- Spring contact in a charging dock; a robot drives over it and parks on it several times a day.
- Origin: the contact's fixing point on a post; heights in mm from the post's top.
- The robot's pad, 14 wide, flat over a length of 12.4 and gilded, arrives horizontally from the front. Its middle stops over a point 57 ahead, with its underside level with the post's top.
- The dock's plastic tongue underneath is 20 wide, its surface 3.6 below the post's top. It may be slotted. A lip 70 ahead, underside 1.5 below the post's top, can hold an end down. The floor is 6.5 below the post's top.
- A 2.2 screw holds the contact on the post, between two ribs 8.4 apart. The strip leaves the dock through a gap 0.5 high: below it is the base's front wall, level with the post's top and ending 11.4 ahead; above it is the shell, which covers all that lies behind.
- 19 V, 0.6 A; a lead is soldered on at the back.
- Cats and socks brush over it, so no free end may stick up.
- 100,000 a year.

A long arm keeps the force even when the parking height varies. The strip is phosphor bronze, 0.5 mm thick and 8 wide, which springs, conducts and solders.

From the fixing hole it runs forward and rises at 2°, to a crown about 2 mm above the pad's level. Beyond the crown it falls at 25°, so an arriving pad rides up without catching. The last 5.9 mm lie flat and reach under the dock's lip, and no sock can hook the end.

The arm is bent 6° further than it sits, so it already pushes against the lip. Under the parked pad the arm bends until it slopes down toward the crown, so the pad bears on it with its edge nearest the dock, 51 ahead. There the arm is about 5.5 mm from its free position. The strip bends from the front wall's edge, 39 mm behind that point. At 0.45 N/mm that makes 2.5 N, and about 290 MPa at the root, which spring-hard strip bears.

The crown is no higher because the parked end swings down with the arm. With a crown of 3 mm it would dip about 7.5 mm below the post's top, onto the floor, which lies at 6.5. With 2 mm it dips about 5.9 mm and stays about 0.6 mm off the floor. That is still deeper than the tongue's surface, so the designer of the dock's base is asked for a slot right through the tongue, 9 wide, from 58.5 to 71.5 ahead.

At the back a 4 mm tag stands up for the lead. The part is blanked and formed in a press, then gilded, as bare bronze would tarnish.

The part in CadQuery (millimetres):

```python
"""Dock contact, drawn as it sits under the lip; it is formed with the arm bent 6 degrees further up.

x runs forward from the middle of the flat, which is 5 ahead of the fixing hole; z runs up from the post's top.
"""

from math import cos, radians, sin
import cadquery as cq

SMALL_CLEAR = 2.4
CONTACT_T = 0.5
CONTACT_W = 8
CONTACT_BEND_R = 1.6
CONTACT_FLAT, CONTACT_HOLE, CONTACT_ARM, CONTACT_TAG = 20, -5, [(2, 42), (-27, 7.4), (25, 5.9)], [(90, 4)]  # a low crown keeps the parked end off the floor


def polar(r, angle, origin=(0, 0)):
    return origin[0] + r * cos(radians(angle)), origin[1] + r * sin(radians(angle))


def strip(middle, ahead, behind, t, r, width):
    """A bent strip whose middle lies on z = 0; ahead and behind list each bend (up is +) with the flat after it."""
    body = cq.Workplane("XY").box(middle, width, t, centered=(True, True, False))
    for way, legs in ((1, ahead), (-1, behind)):
        at, heading = (middle / 2, t / 2), 0
        for angle, flat in legs:
            up = 1 if angle > 0 else -1
            centre = polar(r + t / 2, heading + up * 90, at)
            inner, outer = [[polar(radius, heading - up * 90 + angle * k / 2, centre) for k in range(3)] for radius in (r, r + t)]
            heading += angle
            ends = [polar(flat, heading, arc[-1]) for arc in (inner, outer)]
            leg = (
                cq.Workplane("XZ")
                .moveTo(*inner[0])
                .threePointArc(inner[1], inner[2])
                .lineTo(*ends[0])
                .lineTo(*ends[1])
                .lineTo(*outer[2])
                .threePointArc(outer[1], outer[0])
                .close()
                .extrude(width / 2, both=True)
            )
            body = body.union(leg if way > 0 else leg.mirror("YZ"))
            at = tuple((a + b) / 2 for a, b in zip(*ends))
    return body


contact = strip(CONTACT_FLAT, CONTACT_ARM, CONTACT_TAG, CONTACT_T, CONTACT_BEND_R, CONTACT_W)
contact = contact.cut(cq.Workplane("XY").center(CONTACT_HOLE, 0).circle(SMALL_CLEAR / 2).extrude(CONTACT_T))

result = contact
```
